Five small linear drives close the digits of a prosthetic hand. In each, a gear turns this part, which draws a threaded brass rod toward it.

Positions are from the rear face of the drive's block, forward positive.

- Gear: 3 mm wide, between −3.3 and −0.3, with a 3 mm D-shaped bore, 2.5 mm over the flat.
- Plain bush: 3 mm bore, from 0 to 2.0.
- Thrust bearing: 3 mm bore, 8 mm outside, rear face at 3.0. It takes the pull; the bush's front face takes pushes.
- Rod: its rear end travels between 11.5 and 24.0, and its bore takes a screw up to 19.5 mm deep.
- Pull 800 N standing still, push 600 N.
- 0.6 mm of travel per turn; the load must not turn it back.
- Greased, indoors and out, 2,500 a year.

I make it M3 x 0.6. The core is about 2.26 mm across, or 4 mm², so 800 N gives 200 MPa. The lead rises 0.6 mm over a pitch circumference of 8.2, a slope of 0.073; friction above about 0.065 in the thread holds that, so it locks.

420 stainless, hardened to a yield of 850 MPa, resists both the load and wear in the bush. It is turned and threaded from bar, then its journal is ground to 2.97 mm.

A collar 6 mm across and 0.9 thick sits between 2.1 and 3.0. Its front presses the bearing; its rear stands 0.1 mm off the bush, which is the end play. A push of 600 N on the ring round the journal is about 30 MPa.

Thread runs from 10 to 30 mm. So the rod never reaches plain shank, and more than 5 mm of thread is still engaged when it is furthest out. The rear 3 mm has a flat, 1 mm from the axis, that drives with the gear.

The model, in FreeCAD:

```python
"""Lead screw."""

import FreeCAD as App
import Part
from FreeCAD import Vector

GEAR_WIDTH = 3
SHAFT_D = 3
SHAFT_FLAT = 1
BUSH_LENGTH = 2
BUSH_PLAY = 0.03
END_PLAY, SCREW_COLLAR = 0.1, (6, 0.9)  # the screw's collar is shut in between the bush and the thrust bearing
THRUST_AT = BUSH_LENGTH + END_PLAY + SCREW_COLLAR[1]
SCREW_D = 3
SCREW_END = 30
GEAR_GAP = 0.3
SHAFT_END = GEAR_GAP + GEAR_WIDTH


def spun(*corners):
    """A body of revolution about Z through corners (radius, z)."""
    points = [Vector(r, 0, z) for r, z in corners]
    face = Part.Face(Part.makePolygon(points + points[:1]))
    return face.revolve(Vector(0, 0, 0), Vector(0, 0, 1), 360)


def box(x, y, z):
    return Part.makeBox(x[1] - x[0], y[1] - y[0], z[1] - z[0], Vector(x[0], y[0], z[0]))


JOURNAL_R = (SHAFT_D - BUSH_PLAY) / 2
LEAD_SCREW = [(0, -SHAFT_END), (JOURNAL_R - 0.2, -SHAFT_END), (JOURNAL_R, 0.2 - SHAFT_END), (JOURNAL_R, THRUST_AT - SCREW_COLLAR[1]), (SCREW_COLLAR[0] / 2, THRUST_AT - SCREW_COLLAR[1]),
              (SCREW_COLLAR[0] / 2, THRUST_AT), (SCREW_D / 2, THRUST_AT), (SCREW_D / 2, SCREW_END - 0.35), (SCREW_D / 2 - 0.35, SCREW_END), (0, SCREW_END)]

screw = spun(*LEAD_SCREW)
screw = screw.cut(box((SHAFT_FLAT, SHAFT_D), (-SHAFT_D, SHAFT_D), (-SHAFT_END, -GEAR_GAP)))

result = screw.removeSplitter()
Part.show(result)
```
